In a scroll vacuum pump the orbiting scroll rides on two crank bearings that sit in a boss on its back. Air pressure pushes the scroll forward, off the bearings, with 1,000 N. This part holds it on them.

Datum: the boss's rear face, on the crank pin's axis.
- Boss 66 mm across, with four M4 threads on a 28.5 mm radius, at 45° to the axes.
- Bearing outer rings 47 mm in diameter, standing 0.3 mm out of the boss. They must be clamped; the inner rings must turn freely.
- The part is fitted from behind over a shaft 40 mm in diameter, which ends 5.3 mm behind the datum. The shaft's axis lies 4 mm from the crank pin's.
- A counterweight turns past from 7.2 mm behind the datum, and outside a radius of 36 mm beside the boss.
- It works in air, at 1,800 orbits a minute.
- Quantity: 3,000 a year.

A flat ring does this job, so it is laser cut from 4 mm stainless 304 sheet, then drilled and countersunk.

The bore is 41 mm: it passes the 40 mm shaft and still covers 3 mm of the bearing's outer ring all round. The thrust presses on that band with 1,000 / (π/4 × (47² − 41²)) = 2.4 MPa. Because the bearings stand 0.3 mm proud, the plate meets them before the boss and so clamps them. Once past the shaft's end, the ring is moved 4 mm sideways onto the crank pin's axis. There its back clears the shaft's end by 5.3 − 0.3 − 4 = 1 mm, so the plate can't be much thicker.

Each of the four M4 screws takes 250 N from the thrust, or 250/8.8 = 28 MPa. Their heads are sunk. The plate's back lies 4.3 mm behind the boss, and the counterweight passes at 7.2 mm, so a 4 mm cap head would strike it. In 4 mm of plate the countersink is 2.25 mm deep and leaves 1.75 mm of straight hole under the head.

The outside diameter of 70 mm covers the boss and stays within the counterweight's 36 mm radius.

The part in build123d (millimetres):

```python
"""Retainer. z = 0 is the face on the bearings, 0.3 mm behind the boss; z runs to the rear, where the screw heads are sunk."""

from math import cos, radians, sin, tan
from build123d import *

def polar(r, angles):
    return [(r * cos(radians(a)), r * sin(radians(a))) for a in angles]


BOSS_R = 33
RETAINER_T = 4
COLLAR_D = 40
RETAINER_SCREWS = polar(28.5, (45, 135, 225, 315))


def posts(plane, places, d, height, taper=0, mode=Mode.ADD):
    """Round bosses that rise from the plane."""
    with Locations(*[plane * Pos(*at) for at in places]):
        low = (Align.CENTER, Align.CENTER, Align.MIN)
        if taper:
            Cone(d / 2, d / 2 - height * tan(radians(taper)), height, align=low, mode=mode)
        else:
            Cylinder(d / 2, height, align=low, mode=mode)


def holes(plane, places, d, depth):
    """Holes sunk into the face that the plane lies on."""
    posts(plane.offset(-depth), places, d, depth, mode=Mode.SUBTRACT)


def top(z):
    return Plane.XY.offset(z)


def tube(bore, d, length, places=(), hole=0):
    with BuildPart() as part:
        posts(Plane.XY, [(0, 0)], d, length)
        holes(top(length), [(0, 0)], bore, length)
        if places:
            holes(top(length), places, hole, length)
    return part.part


with BuildPart() as part:
    add(tube(COLLAR_D + 1, 2 * BOSS_R + 4, RETAINER_T))
    with Locations(*[(*at, RETAINER_T) for at in RETAINER_SCREWS]):
        CounterSinkHole(2.25, 4.5, counter_sink_angle=90)

result = part.part
```
